Each wheel carrier of a rail robot slides up and down by 25 mm, several times a minute, all day. Design the rod that guides it; there are two per carrier and 8,000 a year.

Heights are above the rail, with the carrier down:
- The rod is fixed to the carrier in a half-round seat of 16 mm diameter, from 158.5 to 206. M6 screws come through the seat from behind at 167.5 and 197.
- It runs in two bronze bushes, bore 16.02 mm, from 271 to 303 and from 399 to 431. The upper bush's block ends at 435.
- A 21 mm stop washer, 5 mm thick, is screwed on the rod's top with an M6 screw. It must stand 1 mm above that block.
- A fixed strip lies overhead at 474.

Under braking the lower bush pushes sideways with 300 N and the upper one pushes back with 210 N. The hall is dusty.

Frequent short strokes in dust call for a hard, smooth surface, while both ends need threads. C45 allows both: the bar is turned, cross-drilled and tapped soft, then induction-hardened only where it meets the bushes, and ground to 15.96 mm. That leaves 0.06 mm in the bores.

The rod is 276 mm long, from 160 to 436, so the washer stands 1 mm above the upper block. Raised by 25 mm, washer and rod reach 466, below the strip at 474.

Bending is greatest at the lower bush: 210 N × 128 mm on a 16 mm section gives about 67 MPa, so stiffness and fit set the diameter, not strength.

Two M6 threads run right across the rod, 7.5 and 37 mm from its foot, to meet the seat's screws. The top has an M6 thread 14 mm deep and a 1 mm chamfer that leads it into the bushes.

The model, in FreeCAD:

```python
"""Guide rod. Its foot is at z = 0, 160 above the rail, and Z points up."""

import FreeCAD as App
import Part
from FreeCAD import Vector

ROD_D = 16
ROD_FOOT = 160
ROD_SCREWS = (167.5, 197)
BLOCK_SIZE = (48, 40, 28)
BLOCK_V = (287, 415)
OVERRUN = 1  # the washer stands this far above the upper block while the carrier is down
ROD_TOP = BLOCK_V[1] + BLOCK_SIZE[1] / 2 + OVERRUN
PITCH = {3: 0.5, 4: 0.7, 5: 0.8, 6: 1, 8: 1.25, 16: 2}
Y = Vector(0, 1, 0)
Z = Vector(0, 0, 1)


def tapped(m, at, along, depth, blind=False):
    return m, Vector(*at), along, depth, blind


def drill_depth(m, depth):
    """A blind thread is drilled four pitches deeper."""
    return depth + 4 * PITCH[m]


def drill(shape, holes):
    """Cuts drilled holes. Threads are plain, at their major diameter."""
    cutters = []
    for m, at, along, depth, blind in holes:
        r = m / 2
        cutters.append(Part.makeCylinder(r, depth, at, along))
        if blind:
            core = r - PITCH[m] / 2
            bottom = drill_depth(m, depth)
            cutters.append(Part.makeCylinder(core, bottom, at, along))
            cutters.append(Part.makeCone(core, 0, 0.6 * core, at + along * bottom, along))
    for cutter in cutters:
        shape = shape.cut(cutter)
    return shape


END_THREAD = (6, 14)
ROD_LENGTH, ROD_FIT = ROD_TOP - ROD_FOOT, ROD_D - 0.04
ROD_HOLES = [tapped(6, (0, ROD_D / 2, v - ROD_FOOT), -Y, ROD_D) for v in ROD_SCREWS]

r = ROD_FIT / 2
rod = Part.makeCylinder(r, ROD_LENGTH)
rod = rod.makeChamfer(1, [e for e in rod.Edges if e.CenterOfMass.z > ROD_LENGTH - 0.5])
rod = drill(rod, [*ROD_HOLES, tapped(END_THREAD[0], (0, 0, ROD_LENGTH), -Z, END_THREAD[1], blind=True)])

result = rod.removeSplitter()
Part.show(result)
```
